- Top plate of a palletizing cell's welded steel base; it carries cabinet and lift. Datum: lift axis, x across, y rearward, mm.
- Frame below: 748 wide, y -970 to 670, with a tube 60 wide along each side. Bars, 50 wide, at y -167 and 190 take the lift's M12 screws through the plate, at x ±90 and ±135.
- Belt drive, partly within the plate's thickness: Ø92 at (0, 0), Ø44 at (0, 135), the latter shifting -8/+3 in y. A hand must reach it from above, outside x = 190.
- Cable bundles pass at (85, ±310), in grommets for Ø76.
- Cover tabs, 2 x 30, enter at x ±189, y ±150.
- M5 screws through 2 mm sheet: x -90 and 110 at y ±238, -932, 632; x -160 at y ±272, -900, -586, 436, 600; x -113 at y -880, -580, -280.
- Air tank, M5: x -71 and -21, y 263 and 607.
- Earth screws, M5: (30, -507), (-15, -300), (-110, 300), (-50, -890), (-100, 350), (140, ±375).
- 300 a year.

The cabinet is placed by this plate, so all its openings should come from one cut. The lift stands on it, but is placed by the threads in the bars; when the frame is welded, these must meet the plate's holes within 0.75 mm. It is laser-cut from S235, which welds to the frame, and covers the frame's full 748 x 1,640 mm.

The thickness is 8 mm. An M5 x 10 screw through 2 mm sheet then finds 8 mm of thread, and all 32 M5 points are tapped straight into the plate, without nuts underneath. The lift's eight screws pass through 13.5 mm holes into the bars, so the plate is only clamped there.

The belt drive gets a window of 120 x 227 mm with 20 mm corners, which leaves room for the small pulley's travel. Beside the lift, an opening of 92 x 190 mm at (243, 18) lets a hand in to the belt, with four M5 threads round it for a cover. The tabs' slots are 8 x 30.4 mm: close along the tab, and loose across it.

The model, in build123d:

```python
"""Deck."""

from build123d import *

CLEAR = {2: 2.4, 2.5: 2.9, 3: 3.4, 4: 4.5, 5: 5.5, 6: 6.6, 8: 9, 10: 11, 12: 13.5}  # ISO 273, medium
BASE_W, BASE_FRONT, BASE_REAR = 748, -970, 670
DECK_T = 8
DECK_HOLE, DECK_HOLES = 76, [(85, -310), (85, 310)]  # cable ways
HATCH = (92, 190)
HATCH_AT = (243, 18)
HATCH_SCREWS = (70, 212)
SHEET = 2
CAB_FRONT = -950
CAB_REAR = 650
BAND_W, BAND_L = 380, 440
BULKHEAD_Y = BAND_L / 2 + SHEET
PANEL_X = -160
RECEIVER_AT = (-46, 435)
RECEIVER_FEET = (50, 344)
DECK_EARTH = (30, -507)
STRAPS = {"Front bulkhead": (-15, -300, 90), "Rear bulkhead": (-110, 300, -90), "Front panel": (-50, -890, -90), "Rear panel": (-100, 350, 180),
          "Front door": (140, -375, 90), "Rear door": (140, 375, -90)}  # each earth strap's screw in the deck, and where its lug points
PLATE_SCREW_X = -113
PLATE_SCREW_Y = (-880, -580, -280)
LIP_SCREW_X = (-90, 110)
BAND_TAB = 30
BAND_TAB_Y = (-150, 150)
MAST_BOLT_X, MAST_BOLT_Y = (-135, -90, 90, 135), (-167, 190)
MOTOR_Y = 135
ADD, CUT = Mode.ADD, Mode.SUBTRACT
UPWARD = (Align.CENTER, Align.CENTER, Align.MIN)


def disc(d, z0, z1, mode=ADD):
    with Locations((0, 0, z0)):
        Cylinder(d / 2, z1 - z0, align=UPWARD, mode=mode)


def block(x0, x1, y0, y1, z0, z1, mode=ADD):
    with Locations((min(x0, x1), min(y0, y1), min(z0, z1))):
        Box(abs(x1 - x0), abs(y1 - y0), abs(z1 - z0), align=Align.MIN, mode=mode)


def slab(w, l, z0, z1, r=0, mode=ADD):
    """A centred rectangle with corners of radius r, from z0 to z1."""
    with BuildSketch(Plane.XY.offset(z0)) as outline:
        RectangleRounded(w, l, r) if r else Rectangle(w, l)
    add(extrude(outline.sketch, z1 - z0, mode=Mode.PRIVATE), mode=mode)


def drilled(d, depth):
    disc(d, -depth, 0, CUT)


MAST_BOLTS = [(x, y) for x in MAST_BOLT_X for y in MAST_BOLT_Y]
FRONT_END, REAR_END = (-1, CAB_FRONT), (1, CAB_REAR)  # which way from the lift, and the y of the cabinet's end wall


def lip_screws(end):
    """Where the end wall's and the bulkhead's lips are screwed to the deck."""
    way, wall = end
    return [(x, y) for x in LIP_SCREW_X for y in (wall - way * 18, way * (BULKHEAD_Y + 16))]


def panel_screws(end):
    way, wall = end
    first, last = way * (BULKHEAD_Y + 50), wall - way * 50
    return [(PANEL_X, y) for y in (first, (first + last) / 2, last)]


def receiver_screws(z=0):
    return [Pos(x * RECEIVER_FEET[0] / 2, y * RECEIVER_FEET[1] / 2, z) for x in (-1, 1) for y in (-1, 1)]


with BuildPart() as deck:
    block(-BASE_W / 2, BASE_W / 2, BASE_FRONT, BASE_REAR, -DECK_T, 0)
    with Locations((0, MOTOR_Y / 2 - 17)):  # room for the lift's belt
        slab(120, MOTOR_Y + 92, -DECK_T, 0, 20, CUT)
    with Locations(HATCH_AT):
        slab(*HATCH, -DECK_T, 0, 15, CUT)
        with GridLocations(*HATCH_SCREWS, 2, 2):
            drilled(5, DECK_T)
    with Locations(*DECK_HOLES):
        drilled(DECK_HOLE, DECK_T)
    with Locations(*MAST_BOLTS):
        drilled(CLEAR[12], DECK_T)
    with Locations(*[(s * (BAND_W - DECK_T + 0.4) / 2, y) for s in (-1, 1) for y in BAND_TAB_Y]):
        slab(DECK_T, BAND_TAB + 0.4, -DECK_T, 0, mode=CUT)
    with Locations(*[p for end in (FRONT_END, REAR_END) for p in lip_screws(end) + panel_screws(end)], *[(PLATE_SCREW_X, y) for y in PLATE_SCREW_Y], DECK_EARTH,
                   *[strap[:2] for strap in STRAPS.values()], *[Pos(RECEIVER_AT) * at for at in receiver_screws()]):
        drilled(5, DECK_T)

result = deck.part
```
